The mouth of a control enclosure on a meat saw needs a flat seat for its removable front panel. The enclosure is of 2 mm stainless 304, 140 x 184 mm outside, and this piece is joined watertight to its edges; from the mouth's centre, the panel has six holes for M4 screws at 81 mm to each side, at mid-height and 88 mm above and below it. Between them lies a self-adhesive foam strip, 10 mm wide and pressed from 5 to 3.5 mm, which must keep out daily washing water, also at the screws, while wiring and a board of 120 x 90 mm go in through the opening; 1,000 enclosures are built a year.

A flat frame gives the foam an even seat that the 2 mm edges of the enclosure can't. It is laser cut from 3 mm stainless 304, so it welds to the box, and 3 mm gives the M4 screws just over four turns of thread without loose nuts.

The opening is 130 x 174 mm, which lets the board through. It ends 3 mm inside the enclosure's walls, so the walls land on flat metal with room for a seam.

The outside is 174 x 210 mm. That takes in the threads, which lie 11 mm outside the enclosure's sides, beyond the foam, so water that creeps along a screw stays outside. It leaves 6 mm from each thread's middle to the edge.

The outer corners are rounded to 8 mm and the inner ones to 3 mm, and the frame is tumbled to take off the burrs.

CAD program (FreeCAD, mm):

```python
"""Box rim."""

import FreeCAD as App
import Part
from FreeCAD import Vector

BOX_RIM = (174, 210, 3)
BOX_MOUTH = (130, 174)
PANEL_SCREWS = [(x, y) for x in (-81, 81) for y in (-88, 0, 88)]


def rounded_plate(length, width, height, radius):
    plate = Part.makeBox(
        length, width, height, Vector(-length / 2, -width / 2, 0)
    )
    upright = [
        e
        for e in plate.Edges
        if abs(e.Vertexes[0].Z - e.Vertexes[1].Z) > height / 2
    ]
    return plate.makeFillet(radius, upright)


def rim_blank():
    mouth = rounded_plate(*BOX_MOUTH, BOX_RIM[2], 3)
    return rounded_plate(*BOX_RIM, 8).cut(mouth)


screw_holes = [
    Part.makeCylinder(4 / 2, BOX_RIM[2], Vector(x, y, 0))
    for x, y in PANEL_SCREWS
]

result = rim_blank().cut(screw_holes)
Part.show(result)
```
